- Carries and guides the sled that lifts a cap on to an inkjet head when the carriage parks.
- Datum: x from the inner face of the steel end plate that it hangs on, z from the line of that plate's two 3.4 mm holes, y from midway between them. The holes are at y ±8.
- Sled: 33.4 mm wide, from x 15 to 83, underside at z 13. On each side 3 mm pins stand out 4 mm, at x 23 and 57, z 16.5.
- Motion: 12 mm toward the plate, rising 2.5 mm. It must then stay up without power, against a return spring of under 1 N.
- Return spring: its far hook sits at x 109, z 16.5. The 0.25 mm wire loop is 3.5 mm wide inside.
- Push from the carriage: up to 10 N. Parked, it stays against the sled, and without power its motor's drag holds it there with about 1.2 N.
- The nozzles pass at z 28. A fixed cage begins at x 112.
- 3,000 a year.

One piece of 1.5 mm galvanised sheet does it all: a floor, two side walls, a flange to hang it by and a tab for the spring. Laser cutting needs no press tool at this volume. It also cuts all four ramps in one blank, so they match.

The side walls stand 17 mm from the middle, which leaves the sled 0.3 mm on each side. Their slots are 3.3 mm wide for the 3 mm pins and rise 3 in 12. The last 2 mm are level, at 2.5 mm of rise. A flat doesn't hold the sled against the spring, but on it the cap's thrust no longer drives the sled back, as a quarter of that thrust would on the ramp. That leaves the spring's pull of under 1 N, which the parked carriage's drag of about 1.2 N withstands with some 0.2 N to spare. Once the carriage leaves, the spring draws the sled back down.

The flange at the plate is bent downward and takes two clinch nuts, so the screws go in from outside. The spring's tab has a 1.6 mm hole with a bar of 1.6 mm above it, thin enough for the loop to close round. The part is tumbled, so that burrs don't catch the pins.

The part in build123d (millimetres):

```python
"""Service frame, in the whole product's axes: the brief's datum lies at x -200, y 96, z 89."""

import math
from build123d import *

CLINCH_HOLE = 4.2  # for self-clinching M3 nuts and standoffs
SHEET, BEND_R = 1.5, 1.5
BEND = SHEET + BEND_R  # from a bend's start to its outer face
END_X = 200
HOOK_HOLE, HOOK_BAR = 1.6, 1.6  # a spring's loop passes through the sheet and closes round a bar
CARTRIDGE_AT = (-18, 96)
SLED_X = (-185, -117)
SLED_HALF = 16.7
SLED_PINS = (-177, -143)
SLED_PIN_Z = 105.5
SLED_RUN = 12
SLED_RISE = 3
SLED_DWELL = 2
SERVICE_LOW = 98
SERVICE_END = -91
SERVICE_SCREWS = [(88, 89), (104, 89)]
ADD = Mode.ADD
CUT = Mode.SUBTRACT
FAR = 420
PLANES = {"x": Plane.YZ, "y": Plane.XZ, "z": Plane.XY}  # sketches are in (y, z), (x, z) and (x, y)
NORMAL = {"x": 1, "y": -1, "z": 1}


def polar(r, degrees, about=(0, 0)):
    return about[0] + r * math.cos(math.radians(degrees)), about[1] + r * math.sin(math.radians(degrees))


class via(tuple):
    """In an outline: the point through which an arc passes from one corner to the next."""


def outline(*points):
    """A face from corners (u, v), rounded corners (u, v, r) and the middles of arcs via((u, v))."""
    edges = []
    for k, p in enumerate(points):
        if not isinstance(p, via):
            q, after = points[(k + 1) % len(points)], points[(k + 2) % len(points)]
            edges.append(Edge.make_three_point_arc(p[:2], tuple(q), after[:2]) if isinstance(q, via) else Edge.make_line(p[:2], q[:2]))
    face = Face(Wire(edges))
    face = face if face.normal_at().Z > 0 else Face(Wire([e.reversed() for e in edges[::-1]]))
    for p in points:
        if len(p) == 3:
            face = face.fillet_2d(p[2], [face.vertices().sort_by_distance((*p[:2], 0))[0]])
    return face if face.normal_at().Z > 0 else -face


def rect(u0, u1, v0, v1, r=0):
    return outline(*[(u, v, r) if r else (u, v) for u, v in ((u0, v0), (u1, v0), (u1, v1), (u0, v1))])


def disc(d, at=(0, 0)):
    return Face(Wire.make_circle(d / 2)).translate((*at, 0))


def slot(a, b, width):
    way = math.degrees(math.atan2(b[1] - a[1], b[0] - a[0]))
    return outline(polar(width / 2, way - 90, a), polar(width / 2, way - 90, b), via(polar(width / 2, way, b)),
                   polar(width / 2, way + 90, b), polar(width / 2, way + 90, a), via(polar(width / 2, way + 180, a)))


def prism(axis, face, start, end, taper=0):
    """A sketch extruded along an axis; it narrows from start to end by the draft angle taper."""
    plane = PLANES[axis].offset(NORMAL[axis] * start)
    way = plane.z_dir * NORMAL[axis] * (end - start)
    solid = Solid.extrude(plane * face, way)
    if taper:
        sides = [f for f in solid.faces() if abs(f.normal_at().dot(plane.z_dir)) < 1e-6]
        solid = solid.draft(sides, Plane(plane.origin, z_dir=way), taper)
    return solid


def pad(axis, faces, start, end, taper=0, mode=ADD):
    add([prism(axis, face, start, end, taper) for face in (faces if isinstance(faces, list) else [faces])], mode=mode)


def pocket(axis, faces, start, end, taper=0):
    pad(axis, faces, start, end, taper, CUT)


def holes(axis, centres, d, start, end, taper=0):
    pocket(axis, [disc(d, c) for c in centres], start, end, taper)


def flange(a, b, out, up, profile, angle=90, t=SHEET, r=BEND_R):
    """Bends a flange up from the sheet's edge a-b, which lies on the face that it bends toward.

    profile: its length beyond the bend, or its outline in (along a-b, beyond the bend)."""
    a, b, out, up = Vector(a), Vector(b), Vector(out), Vector(up)
    length, along = (b - a).length, (b - a).normalized()
    hinge = Axis(a + up * r, out.cross(up))
    edge = Face(Wire.make_polygon([a, b, b - up * t, a - up * t]))
    face = profile if isinstance(profile, Face) else rect(0, length, 0, profile)
    leg = Solid.extrude(Plane(a, x_dir=along, z_dir=along.cross(out)) * face, -up * t)
    add([Solid.revolve(edge, angle, hinge), leg.rotate(hinge, angle)])


SERVICE_Y = CARTRIDGE_AT[1]

half, left, top = SLED_HALF + 0.3 - BEND_R, BEND - END_X, SERVICE_LOW + SHEET
with BuildPart() as frame:
    pad("z", rect(left, SERVICE_END - BEND_R, SERVICE_Y - half, SERVICE_Y + half), SERVICE_LOW, top)
    for s in (-1, 1):
        flange((left + 2, SERVICE_Y + s * half, top), (SLED_X[1], SERVICE_Y + s * half, top), (0, s, 0), (0, 0, 1), 12)
    flange((left, SERVICE_Y - 13, SERVICE_LOW), (left, SERVICE_Y + 13, SERVICE_LOW), (-1, 0, 0), (0, 0, -1), 13)
    flange((SERVICE_END - BEND_R, SERVICE_Y - 5, top), (SERVICE_END - BEND_R, SERVICE_Y + 5, top), (1, 0, 0), (0, 0, 1), SLED_PIN_Z + HOOK_HOLE / 2 + HOOK_BAR - top - BEND_R)
    for x in SLED_PINS:  # a ramp, and at its top a level dwell, on which the cap's thrust doesn't drive the sled back
        end, dwell = x - SLED_RUN, SLED_PIN_Z + SLED_RISE * (1 - SLED_DWELL / SLED_RUN)
        pocket("y", [slot((x, SLED_PIN_Z), (end, SLED_PIN_Z + SLED_RISE), 3.3), slot((end + SLED_DWELL, dwell), (end, dwell), 3.3)], 0, FAR)
    holes("x", SERVICE_SCREWS, CLINCH_HOLE, -FAR, left)
    holes("x", [(SERVICE_Y, SLED_PIN_Z)], HOOK_HOLE, SERVICE_END, 0)

result = frame.part
```
